Inside a screw-on shock-valve connector, this part ends the hose and houses a sliding seal carrier. The connector's shell turns round it. All positions are from the connector's mouth.

- Shell: 9.8 mm bore to 12.7 mm, then 12.2 mm or more to a rear wall at 15.2 mm. The wall has a 6.2 mm hole and ends at 17 mm.
- Carrier: a 7.9 mm body with a 6 x 1 O-ring on a 6.3 mm groove. Its end must stop at 13.9 mm, and its 9.6 mm flange then reaches back to 8.5 mm.
- Where the carrier stops, a 4.6 mm spring stands and a pin with a 2.52 mm shank, 4 mm long, is pressed in.
- Hose: 4.5 mm bore, held by a crimped cup 10 mm long with a 5.4 mm hole.
- Air: 20.7 bar. Tightening by hand puts up to 285 N through the carrier.
- Volume: 50,000 a year.

The part is a cup at one end and a hose tail at the other, turned from brass bar in two chuckings.

The cup is bored 8 mm, which gives the carrier's ring 0.85 mm for its 1 mm cord: 15%, lighter than a static seal because it slides. A 20° lead-in at the mouth passes the ring without cutting it. The cup starts at 8.7 mm, just clear of the carrier's flange, and its 9.7 mm outside turns in the shell.

Its floor at 13.9 mm is the metal stop. It is 1.3 mm thick and backed by the shell's rear wall, which carries the 285 N at about 7 MPa.

The pin's seat is 2.5 mm across, 0.02 mm under the shank, and 4.8 mm deep. It runs on into a 2.4 mm airway.

A 6 mm neck turns in the shell's 6.2 mm hole and stands 0.4 mm out behind, so the crimp cup stays clear of the turning shell. The tail has four 5.3 mm barbs to grip the hose.

The model, in CadQuery:

```python
"""Chuck stem."""

import math
import cadquery as cq

EDGE = 0.2
RING_LEAD, RING_ANGLE = 0.45, 20  # lead-in of a bore that takes a ring: its depth a side, and its slope
AIRWAY_D = 2.4
BARB_L, BARB_TIP_D, BARB_ROOT_D, BARB_D, BARB_PITCH, BARB_COUNT = 9, 4, 4.7, 5.3, 2.1, 4
VALVE_L = 4.5
SLEEVE_FLOOR = 15.2
CUP_Z, CUP_D, CUP_BORE, CHUCK_NECK_D, CHUCK_NECK_END = 8.7, 9.7, 8, 6, 17.4
CARRIER_L = 7.8
CARRIER_TRAVEL = 1.6
CORE_SEAT_D = 2.5
CORE_SEAT_L = 4.8
CUP_FLOOR = VALVE_L + CARRIER_L + CARRIER_TRAVEL


def turned(*points):
    """Solid turned about z from a half section through points (diameter, z)."""
    return (
        cq.Workplane("XZ")
        .polyline([(d / 2, z) for d, z in points])
        .close()
        .revolve(360, (0, 0), (0, 1))
    )


def lead_in(d, z, angle=RING_ANGLE):
    """Points (diameter, z) of the cone that leads an O-ring into a bore."""
    return [(d + 2 * RING_LEAD, z), (d, z + RING_LEAD / math.tan(math.radians(angle)))]


def barb(z):
    """Hose tail that stands on z."""
    points, rise = [(0, 0), (BARB_ROOT_D, 0)], (BARB_D - BARB_ROOT_D) / 2
    for k in range(BARB_COUNT, 0, -1):
        foot = BARB_L - k * BARB_PITCH
        points += [(BARB_ROOT_D, foot), (BARB_D, foot + rise), (BARB_D, foot + rise + EDGE)]
    return turned(*[(d, z + h) for d, h in points + [(BARB_TIP_D, BARB_L), (0, BARB_L)]])


bore = turned(
    (0, CUP_Z),
    *lead_in(CUP_BORE, CUP_Z),
    (CUP_BORE, CUP_FLOOR),
    (CORE_SEAT_D, CUP_FLOOR),
    (CORE_SEAT_D, CUP_FLOOR + CORE_SEAT_L),
    (AIRWAY_D, CUP_FLOOR + CORE_SEAT_L),
    (AIRWAY_D, CHUCK_NECK_END + BARB_L),
    (0, CHUCK_NECK_END + BARB_L),
)

stem = (
    cq.Workplane("XY", origin=(0, 0, CUP_Z))
    .circle(CUP_D / 2)
    .extrude(SLEEVE_FLOOR - CUP_Z)
    .faces("<Z")
    .edges()
    .chamfer(EDGE)
    .union(
        cq.Workplane("XY", origin=(0, 0, SLEEVE_FLOOR))
        .circle(CHUCK_NECK_D / 2)
        .extrude(CHUCK_NECK_END - SLEEVE_FLOOR)
    )
    .union(barb(CHUCK_NECK_END))
    .cut(bore)
)

result = stem
```
